On a short circuit, a coil in our miniature circuit breaker pulls a steel core up by 2.4 mm. We need the part that carries this stroke to the trip catch and on to the contact arm.

Heights are from the floor of a well in the core, at rest. The well is 3.0 mm wide and 6.0 mm deep. A fixed steel core stands above it from 8.4 to 14.3 mm, with a 1.7 mm bore on the same axis. A return spring, 2.7 mm outside and 2.0 mm inside, sits between the fixed core and your part and pushes down with 3 N. The catch's pad waits at 16.8 mm. It touches the arm at 18.55 mm and must then knock it further.

Don't weaken the magnetic pull between the cores. Allow 150 N at 6,000 A, an estimate still to be tested. The air is dry, -5 to 40 °C, and the coil runs warm. We make 2 million a year.

The length follows from the two ends of the stroke. To reach the arm the rod must be longer than 18.55 - 2.4 = 16.15 mm, and to leave the catch alone at rest it must be shorter than 16.8 mm. I make it 16.4 mm. That leaves 0.4 mm free at rest and drives the pad 0.25 mm past first touch on the arm.

It is brass because a steel rod would carry flux across the gap between the cores and weaken their pull. The shank is 1.5 mm thick, which gives 0.1 mm a side in the bore and 0.25 mm inside the spring. At 150 N it sees 150 / 1.77 = 85 MPa.

A head of 2.8 x 0.6 mm fits the 3.0 mm well and takes the whole end of the 2.7 mm spring. The spring holds it on the well's floor, so the rod needs no other fixing. A plain head on a plain shank can be cold headed from wire, which suits 2 million a year.

The model, in build123d:

```python
"""Push rod."""

from build123d import *

ROD_D, ROD_L, ROD_HEAD = 1.5, 16.4, (2.8, 0.6)


def stepped(*steps, z=0):
    """The half section of a round piece, from its diameters and their lengths."""
    profile = [(0, z)]
    for d, length in steps:
        profile += [(d / 2, z), (d / 2, z := z + length)]
    return [*profile, (0, z)]


PUSH_ROD = stepped(ROD_HEAD, (ROD_D, ROD_L - ROD_HEAD[1]))
profile = PUSH_ROD
bore = 0
depth = None

with BuildPart() as piece:
    with BuildSketch(Plane.XZ):
        Polygon(*profile, align=None)
    revolve(axis=Axis.Z)
    if bore:
        with Locations((0, 0, profile[-1][1])):
            Hole(bore / 2, depth)

result = piece.part
```
